An L-shaped sheet pan encloses the roller chains of a conveyor, but its rear end is open, about half a metre above the floor. Close it.

The pan's upright and floor are 86 mm high and 73.5 mm wide over their outsides. A rail runs along the third side, 0.5 mm beyond the floor's edge, and a guard covers the top with 1 mm to spare. The first chain comes within 8 mm of the pan's end, so nothing may reach inward. Outward there are 3 mm before the end of the conveyor's rails. The closure is welded to the pan and never removed. It may be leaned on or kicked. One per conveyor, 300 a year.

A flat plate on the outside of the pan's end keeps clear of the chain, and 3 mm is all the depth there is before it would stand out past the rails. I use the full 3 mm in S235: over an opening this small it won't be pushed in by a kick.

At 73.5 × 86 mm it covers the pan's own outline exactly. Its edges therefore line up with the floor and the upright for the weld, and the gaps to rail and guard stay at 0.5 and 1 mm, too narrow for a finger. It is laser-cut as a plain rectangle with no holes, and coated together with the welded frame.

The model, in FreeCAD:

```python
"""Pan end."""

import FreeCAD as App
import Part
from FreeCAD import Vector

CONV_W = 500
RAIL_LOW = 490
GUARD_T = 3
GUARD_Z = 577
PAN_Y = 176

PAN_W, PAN_H = CONV_W / 2 - 0.5 - PAN_Y, GUARD_Z - 1 - RAIL_LOW
length = PAN_W
width = PAN_H
t = GUARD_T

result = Part.makeBox(length, width, t, Vector(-length / 2, -width / 2, 0))
Part.show(result)
```
